The boom of a bedside leg trainer turns on an upright 30 mm pin and guides a 70 mm square tube that slides out 150 mm towards the patient; with x forward from the pin along the common axis, the tube's rear end moves from −200 to −50 mm, its pads, 17 mm from that end, need a 74 mm square bore, and the drive it carries begins at x 160. The mouth takes a plastic collar held by four M6 nylon screws, the pin's bearings sit in two welded seats with 41.8 mm spigots, above and below, and there are welded bosses for a friction knob at x 0 on the near side (25.8 mm) and a clamp knob at x 127 on the upper near corner (15.8 mm), plus a 20 mm connector below at x −120. At full reach the collar presses down with 2.2 kN and the pads press up with 1.7 kN; 300 are made a year.

A true 74 mm bore matters most, so I start from cold-drawn precision tube, 80 × 80 × 3 mm in S355, and only saw, mill and drill it.

It runs from x −210 to 140. The rear covers the sliding tube when it is fully in. The mouth stops 20 mm short of the drive, and at full reach still leaves 173 mm between collar and pads.

The weakest section is at the pin, where 42 mm holes are milled through top and bottom and a 26 mm hole through the near side. There 2.2 kN × 0.14 m is about 300 N m. On the 12.5 cm³ that remain, that is 24 MPa, before counting the welded seats.

Four M6 threads lie 10 mm behind the mouth. In a 3 mm wall they have three turns, enough for nylon screws. A fifth, on top, opens a way to wax the tube. The corner hole is 16 mm, and the connector's 20.25 mm.

CAD program (build123d, mm):

```python
"""Boom."""

import math
from build123d import *

X, Y, Z = Vector(1, 0, 0), Vector(0, 1, 0), Vector(0, 0, 1)
UP = (Align.CENTER, Align.CENTER, Align.MIN)
SIDES = (1, -1)
PITCH = {3: 0.5, 4: 0.7, 5: 0.8, 6: 1, 8: 1.25, 10: 1.5, 12: 1.75}
OUTER = 80
TUBE_WALL = 3
TUBE_R = 6
COLLAR_SCREW = 10
COLLAR_PITCH = 30
BOSS_D = 16
BOOM_BACK = -210
BOOM_FRONT = 140
REACH_KNOB_X = 127
SEAT_SPIGOT = 42
LOCK_SPIGOT = 26
BOOM_SOCKET_X, BOOM_SCREW_AT = -120, (95, -24)


def place(at, up=Z, along=None):
    """A location whose z axis is up and whose x axis is along."""
    return Plane(at, x_dir=along, z_dir=up).location


def hole(at, way, d, depth, **finish):
    return dict(at=tuple(at), along=tuple(way), d=d, depth=depth, **finish)


def tapped(at, way, size, depth, pitch=None):
    """A hole with a thread of that depth, drilled three pitches deeper."""
    step = pitch or PITCH[size]
    return hole(at, way, round((size - step) * 10 + 0.01) / 10, depth + 3 * step, tap=size, tap_depth=depth, **({"pitch": pitch} if pitch else {}))


def drill(holes):
    for h in holes:
        with Locations(place(h["at"], h["along"])):
            Cylinder(h.get("ream", h["d"]) / 2, h["depth"], align=UP, mode=Mode.SUBTRACT)
            if "tap" in h:
                Cylinder(h["tap"] / 2, h["tap_depth"], align=UP, mode=Mode.SUBTRACT)
            if "countersink" in h:
                Cone(h["countersink"] / 2, 0, h["countersink"] / 2, align=UP, mode=Mode.SUBTRACT)


def box(w, h, wall=TUBE_WALL, r=TUBE_R):
    return dict(type="box", w=w, h=h, wall=wall, r=r)


def length_of(section, axis, start, end):
    return {"section": section, "axis": axis, "from": start, "to": end}


def saw(bar):
    """Adds a length of stock."""
    s, plane = bar["section"], {"X": Plane.YZ, "Y": Plane.ZX, "Z": Plane.XY}[bar["axis"]]
    with BuildSketch(plane.offset(bar["from"])) as section:
        if s["type"] == "box":
            RectangleRounded(s["w"], s["h"], s["r"])
            RectangleRounded(s["w"] - 2 * s["wall"], s["h"] - 2 * s["wall"], s["r"] - s["wall"], mode=Mode.SUBTRACT)
        elif s["type"] == "rect":
            Rectangle(s["w"], s["h"])
        elif s["type"] == "hex":
            RegularPolygon(s["af"] / 2, 6, major_radius=False)
        else:
            Circle(s["d"] / 2)
            if "wall" in s:
                Circle(s["d"] / 2 - s["wall"], mode=Mode.SUBTRACT)
    extrude(section.sketch, bar["to"] - bar["from"], dir=plane.z_dir)


def corner(size):
    """From a square tube's axis to the crest of its corner."""
    return size / math.sqrt(2) - TUBE_R * (math.sqrt(2) - 1)


def corner_hole(on_axis, out):
    return hole(Vector(on_axis) + out * corner(OUTER), -out, BOSS_D, 14)


def collar_holes(mouth, out, across):
    return [tapped(Vector(mouth) - out * COLLAR_SCREW + across * a * OUTER / 2 + out.cross(across) * b * COLLAR_PITCH / 2, -across * a, 6, 5) for a in SIDES for b in SIDES]


REACH_CORNER = (Z - Y).normalized()
BOOM = length_of(box(OUTER, OUTER), "X", BOOM_BACK, BOOM_FRONT)
BOOM_COLLAR = collar_holes((BOOM_FRONT, 0, 0), X, Z)
BOOM_SCREW = tapped((*BOOM_SCREW_AT, OUTER / 2), -Z, 6, 5)  # a nylon screw closes the hole through which the reach tube is waxed
BOOM_HOLES = [*BOOM_COLLAR, BOOM_SCREW, corner_hole((REACH_KNOB_X, 0, 0), REACH_CORNER), hole((0, -OUTER / 2, 0), Y, LOCK_SPIGOT, 12), hole((BOOM_SOCKET_X, 0, -OUTER / 2), Z, 20.25, 11)]

with BuildPart() as boom:
    saw(BOOM)
    Cylinder(SEAT_SPIGOT / 2, OUTER, mode=Mode.SUBTRACT)
    drill(BOOM_HOLES)

result = boom.part
```
